Close the outer side of a hollow lifting arm on a pool robot. The cap carries no lifting load, but people see it and knock it.

Use the arm's pivot as datum, with x measured from the robot's middle plane. The arm's open edge lies at x 205. Its outline has an 18 mm radius round the pivot, bows out to about 48 mm wide at mid-height and is 39 mm wide at a flat top 218 mm up, with 14 mm corners. Its wall is 2.2 mm. Four 2.9 mm screws come from the arm's side at (±16, 100) and (±14.5, 27). They pass seats whose outer faces are at x 199 and reach x 206.3.

The pivot screw's head, 10 mm across, occupies x 203 to 207.5. It must go in and come out with the cap fitted.

The arm floods in use and stands upright in water, so air must not stay at its top. Only the pivot's pocket is open at the arm's foot, and walls part it from the hollow behind the cap, so the water has to enter through the cap. Keep within x 215. Chlorine and sun apply; 40,000 a year.

It is a shallow lid in ASA, moulded to match the arm's outline. It stands 6 mm proud of the seam, with a 2.2 mm roof and a 4 mm edge radius that sheds knocks.

A lip enters the arm by 2 mm with 0.2 mm clearance. It lines up the two outlines and hides any gap at the seam.

Four posts run from the roof to x 199, where they meet the arm's seats. The screws enter them from behind, so the visible face has no screw heads. The two lower posts each carry a rib. The ribs' tips clear the arm's inner wall by 0.2 mm, as the lip does. Ribs that reached 0.15 mm further out would clear it by only 0.05 mm, which moulding tolerances can use up.

A 10.6 mm hole over the pivot passes the 10 mm screw head, so the finished handle can be mounted or removed whole. It also lets the water in and out, past the head, which ends 1.3 mm short of the roof. A 3 mm hole 209 mm above the pivot lets air out close to the top. Without it the arm would trap air and float by a varying amount. A little under 2 ml still stays above the hole in each arm; it lifts by less than 0.02 N.

The model, in FreeCAD:

```python
"""Arm cap. The origin is on the pivot's axis, in the robot's middle plane. z is the brief's x, and y points up the arm."""

import math
import FreeCAD as App
import Part
from FreeCAD import Vector

DRAFT = 0.7
SMALL_PILOT = 2.2
ARM_SEAM = 205
ARM_OUT = 211
ARM_WALL = 2.2
ARM_FOOT_R, ARM_FLARE, ARM_TOP, ARM_TOP_R = 18, 6, (19.5, 218), 14
ARM_SCREWS, ARM_JOINT, ARM_VENT_Z, ARM_VENT_D = [(-16, 100), (16, 100), (-14.5, 27), (14.5, 27)], 199, 209, 3


def lean(height, draft=DRAFT):
    return abs(height) * math.tan(math.radians(draft))


def polar(radius, degrees):
    return radius * math.cos(math.radians(degrees)), radius * math.sin(math.radians(degrees))


def cone(d, start, end, draft=DRAFT):
    height = abs(end - start)
    r_start, r_end = d / 2, d / 2 - lean(height, draft)
    if end < start:
        return Part.makeCone(r_end, r_start, height, Vector(0, 0, end))
    return Part.makeCone(r_start, r_end, height, Vector(0, 0, start))


def pin(d, start, end, at=(0, 0)):
    return Part.makeCylinder(d / 2, end - start, Vector(*at, start))


def pilot(d, start, end):
    """A drafted hole for a thread-forming screw, of this size half way down."""
    return cone(d + lean(end - start), start, end)


def slab(length, width, start, end, at=(0, 0), draft=DRAFT):
    """A drafted block that hangs down from start to end."""
    x, y, inset = length / 2, width / 2, lean(end - start, draft)
    block = Part.makeWedge(-x, 0, -y, -y + inset, -x + inset, x, start - end, y, y - inset, x - inset)
    block.Placement = App.Placement(Vector(*at, start), App.Rotation(Vector(1, 0, 0), -90))
    return block


def arc(centre, start, end):
    """The short arc from start to end."""
    way = start + end - centre * 2
    middle = centre + way * ((start - centre).Length / way.Length)
    return Part.Arc(start, middle, end).toShape()


def flip(point):
    return Vector(-point.x, point.y, point.z)


def arm_outline(inset=0, z=0):
    foot, top, top_z = ARM_FOOT_R - inset, ARM_TOP[0] - inset, ARM_TOP[1] - inset
    corner_r = ARM_TOP_R - inset
    low = Vector(*polar(foot, -ARM_FLARE), z)

    # The side is an arc that leaves the foot at a tangent and aims at the top corner
    inward = Vector(*polar(-1, -ARM_FLARE), 0)
    chord = Vector(top, top_z, z) - low
    side_r = chord.Length ** 2 / (2 * chord.dot(inward))
    side = low + inward * side_r

    # The top corner's round touches the side and the top line
    corner_y = top_z - corner_r
    corner_x = side.x + math.sqrt((side_r - corner_r) ** 2 - (corner_y - side.y) ** 2)
    corner = Vector(corner_x, corner_y, z)
    side_end = side + (corner - side) * (side_r / (side_r - corner_r))
    top_end = Vector(corner_x, top_z, z)

    return Part.Wire([
        Part.Arc(flip(low), Vector(0, -foot, z), low).toShape(),
        arc(side, low, side_end),
        arc(corner, side_end, top_end),
        Part.LineSegment(top_end, flip(top_end)).toShape(),
        arc(flip(corner), flip(top_end), flip(side_end)),
        arc(flip(side), flip(side_end), flip(low)),
    ])


def arm_body(inset, start, end, edge=0):
    body = Part.makeLoft([arm_outline(inset, start), arm_outline(inset + lean(end - start, 1.5), end)], True, True)
    if edge:
        rim = [e for e in body.Edges if abs(e.CenterOfMass.z - end) < 0.01]
        body = body.makeFillet(edge, rim)
    return body


roof = ARM_OUT - ARM_WALL
cap = arm_body(0, ARM_SEAM, ARM_OUT, 4)
cap = cap.fuse(arm_body(ARM_WALL + 0.2, ARM_SEAM, ARM_SEAM - 2))
cap = cap.cut(arm_body(ARM_WALL + 1.5, ARM_SEAM - 2, roof))

posts = [slab(2.45, 4.4, roof + 0.5, ARM_JOINT, (y + math.copysign(2.225, y), z)) for y, z in ARM_SCREWS[2:]]  # 0.2 clear of the arm's wall
holes = []
for y, z in ARM_SCREWS:
    boss = cone(6, roof + 0.5, ARM_JOINT)
    if y < 0:
        boss.rotate(Vector(0, 0, 0), Vector(0, 0, 1), 180)  # keeps the cone's seam on the outer side, inside the slab
    posts.append(boss.translated(Vector(y, z, 0)))
    holes.append(pilot(SMALL_PILOT, ARM_JOINT, roof - 0.5).translated(Vector(y, z, 0)))
cap = cap.multiFuse(posts).removeSplitter()

holes += [pin(10.6, ARM_SEAM, ARM_OUT), pin(ARM_VENT_D, ARM_SEAM, ARM_OUT, (0, ARM_VENT_Z))]
result = cap.cut(holes)
Part.show(result)
```
